- Holds a small status display under the roof edge of a teaching robot, readable from the side.
- Datum: roof edge, at the roof's underside; the roof is 1.5 mm sheet.
- Roof holes for M3 screws: 4.5 mm in from the edge, 29 mm apart along it.
- One of the roof's spare 2.4 mm holes, for M2 accessory screws, lies 10.5 mm in from the edge and 9.5 mm rearward of the midpoint between the roof screws. It must stay usable.
- The display module is 48 × 15 mm with M2 holes 42 mm apart. Its centre is 10.5 mm below the roof's underside, midway between the roof screws.
- The module stands on 3 mm spacers, whose rear ends lie 15.5 mm in from the edge. It faces outward.
- Load: the 4 g module and the odd knock from a hand.
- 600 a year, dry rooms.

The load is next to nothing, so the job is to hold two faces square to each other. One bend in 1.5 mm aluminium does that, laser-cut and powder-coated.

The upper flange lies against the roof and runs out to its edge, with two 3.4 mm holes for the roof screws. The web drops from the flange's inner end. Its outward face is 15.5 mm in from the roof edge and takes the spacers, with two 2.4 mm holes 42 mm apart.

Both flange and web are 48 mm long, like the module. The web ends level with the module's lower edge, 18 mm below the roof, so nothing hangs lower than the display itself.

The roof screws sit 11 mm outboard of the web. That leaves their nuts clear of the display, which stands about 6 mm proud of it.

The flange lies across the roof's spare accessory hole and would block it, so it has an M2 hole of its own there, 5 mm outboard of the web's outward face and 9.5 mm rearward of the middle. It is cut at 1.6 mm and tapped after coating. A nut won't do: it is 1.6 mm thick, and the module's upper edge is only 1.5 mm below the flange. Accessory screws must end short of that edge too; an M2 × 6 through a 2 mm accessory stands 1 mm out of the flange. The roof screws have more play in their holes than an M2 screw has in the roof's 2.4 mm hole, so an M2 × 4 screw is run through the roof into the flange while they are tightened, to keep the two holes in line. It too stands 1 mm out; an M2 × 6 with no accessory under its head would stand 3 mm out and hit the module.

The model, in OpenSCAD:

```openscad
// Display bracket.
//
// The origin is on the web's outward face, midway along it, level with the flange's underside:
// 15.5 mm in from the roof edge and 1.5 mm below the roof's underside. -x points outward, +y to the robot's rear, z up.
// CANOPY_HALF, ROOF_SCREWS, ROOF_HOLE and DISPLAY_X are measured from the robot's middle.

$fn = 96;

THIN = 1.5;
CORNER = 1.5;  // radius of free corners
M2_TAP = 1.6;  // tapping size; the thread is cut after coating
M2_CLEAR = 2.4;
M3_CLEAR = 3.4;
CANOPY_HALF = 48.5;
ROOF_SCREWS = [[-44, 37], [-44, 66]];
ROOF_HOLE = [-38, 61];  // the roof's spare hole for accessories, over the flange
// status display
DISPLAY_X = -33;
DISPLAY_DROP = 16.5;
DISPLAY_SIZE = [48, 15];
DISPLAY_PITCH = 42;
DISPLAY_Z = 9;

screw_x = ROOF_SCREWS[0][0];
first = ROOF_SCREWS[0][1];
second = ROOF_SCREWS[1][1];
width = DISPLAY_SIZE[0];

// A panel leading along +x from its bend, with its free corners rounded.
module outline(length) {
    hull() {
        translate([0, -width / 2])
            square([length - CORNER, width]);
        for (side = [-1, 1])
            translate([length - CORNER, side * (width / 2 - CORNER)])
                circle(CORNER);
    }
}

module holes(points, d) {
    for (p = points)
        translate(p)
            circle(d = d);
}

module flange() {
    linear_extrude(THIN)
        difference() {
            translate([-THIN, 0])
                mirror([1, 0])
                    outline(CANOPY_HALF + DISPLAY_X - THIN);
            holes([for (side = [1, -1]) [screw_x - DISPLAY_X, side * (second - first) / 2]], M3_CLEAR);
            holes([[ROOF_HOLE[0] - DISPLAY_X, ROOF_HOLE[1] - (first + second) / 2]], M2_TAP);
        }
}

// A quarter turn about y, with an inside radius of THIN.
module fold() {
    translate([-THIN, 0, -THIN])
        rotate([90, 0, 0])
            rotate_extrude(angle = 90)
                translate([THIN, -width / 2])
                    square([THIN, width]);
}

// Drawn with x leading down from the bend.
module web() {
    translate([0, 0, -THIN])
        rotate([0, 90, 0])
            linear_extrude(THIN)
                difference() {
                    outline(DISPLAY_DROP - THIN);
                    holes([for (side = [1, -1]) [DISPLAY_Z - THIN, side * DISPLAY_PITCH / 2]], M2_CLEAR);
                }
}

union() {
    flange();
    fold();
    web();
}
```
